- Takes the heat of four Peltier modules in a PCR cycler: 484 W for 20 s in a cooling step, in rooms up to 30 °C.
- Datum: midway between the four modules, on the sink's face under them; y forward, z up.
- Modules, 48 x 35 mm, at (±27, ±18). An M4 x 20 screw from below passes through each and pulls with 1,114 N. Its washer and 12 mm disc springs take 2.3 mm; it must enter the block, which starts at z 4, by 6 mm.
- Cradle's shelf at z -36: M4 screws from below at (±73, ±45).
- An 88 mm fan opening in the shelf, centred at (0, 7), blows up. Air leaves at the rear only, between the fins: plates glued to the sink's ends shut the front and, at the rear, the space below z -30.
- M3 screws from above: (±66, ±21), (±55, -62), (-34, 55.5), (38, 55.5).
- An 8 mm drain tube passes at (76.5, -15).
- Room: x ±83, y -95 to 67.
- 3,000 a year.

The heat comes in bursts, so the sink needs mass as well as fins. With an 11 mm base and 139 mm of length it weighs just under 1 kg. A step of 484 x 20 = 9.7 kJ then warms it by 9,700 / 890 J/K = 11 K, even before the air helps.

The section is constant, so it is extruded in 6063-T6, sawn, and milled only where parts meet it. The 29 fins are 1.6 mm thick and 19 mm tall. Their 2.9 mm gaps are 6.6 times as deep as wide, which a die can bear.

Legs at both sides end 6 mm below the fins. They close the duct and leave a space where the fan's air spreads before it rises. Their 6 mm feet hold the M4 threads, and one is notched for the drain tube.

At each module a 16 mm pocket cuts through the fins and 4 mm into the base. The screw then enters the block by 20 - 2.3 - 7 - 4 = 6.7 mm; through the full base it would be 2.7 mm.

The model, in CadQuery:

```python
"""Heat sink."""

import cadquery as cq

SHELF_Z = 101
BLOCK_Y = 105
SINK_X, SINK_Y, SINK_Z, SINK_BASE = 72, (27, 166), 137, 11
FIN_T, FIN_H, FIN_PITCH, FIN_COUNT, SINK_LEG_X = 1.6, 19, 4.5, 29, 66.7
SINK_SCREWS = [(x, y) for x in (-73, 73) for y in (-45, 45)]
PITCH = 9
BLOCK_SCREWS = [(x * PITCH, y * PITCH) for x in (-3, 3) for y in (-2, 2)]  # one through the middle of each module
SPOT_D = 16
SPOT_Z = 130
LUG_AT = (-34, 55.5)
TAB_AT = (38, 55.5)
DRAIN_AT = (76.5, BLOCK_Y - 15)
PAN_SCREWS = [(x, y) for x in (-66, 66) for y in (-21, 21)]
DECK_CUPS = ((-55, -62), (55, -62))


def level(z):
    return cq.Workplane("XY", origin=(0, 0, z))


def sink_section():
    """The extrusion's corners, (x, z), with its seat at z = 0."""
    root, foot = -SINK_BASE, SHELF_Z - SINK_Z
    half = [(SINK_LEG_X, root), (SINK_LEG_X, foot), (SINK_LEG_X + 11, foot), (SINK_LEG_X + 11, foot + 6), (SINK_LEG_X + 2.5, foot + 6), (SINK_LEG_X + 2.5, root), (SINK_X, root), (SINK_X, 0)]
    fins = [((k - FIN_COUNT // 2) * FIN_PITCH + s * FIN_T / 2, z) for k in range(FIN_COUNT) for s, z in ((-1, root), (-1, root - FIN_H), (1, root - FIN_H), (1, root))]
    return [(-x, z) for x, z in half[::-1]] + fins + half


SINK_TAPS, SINK_TAP_DEPTH = [*PAN_SCREWS, *DECK_CUPS, LUG_AT, TAB_AT], 7
DRAIN_NOTCH = DRAIN_AT[0] + 3, DRAIN_AT[1] - BLOCK_Y

result = (
    cq.Workplane("XZ", origin=(0, SINK_Y[0] - BLOCK_Y, 0))
    .polyline(sink_section())
    .close()
    .extrude(SINK_Y[0] - SINK_Y[1])
    .cut(level(0).pushPoints(SINK_TAPS).circle(3 / 2).extrude(-SINK_TAP_DEPTH))
    .cut(level(0).pushPoints(SINK_TAPS).circle(2.5 / 2).extrude(-SINK_TAP_DEPTH - 1.5))
    .cut(level(SHELF_Z - SINK_Z).pushPoints(SINK_SCREWS).circle(4 / 2).extrude(6))
    .cut(level(SHELF_Z - SINK_Z).pushPoints([DRAIN_NOTCH]).circle(SPOT_D / 2).extrude(6))
    .cut(level(SPOT_Z - SINK_Z).pushPoints(BLOCK_SCREWS).circle(SPOT_D / 2).extrude(SHELF_Z - SPOT_Z))
    .cut(level(0).pushPoints(BLOCK_SCREWS).circle(4.5 / 2).extrude(-SINK_BASE))
)
```
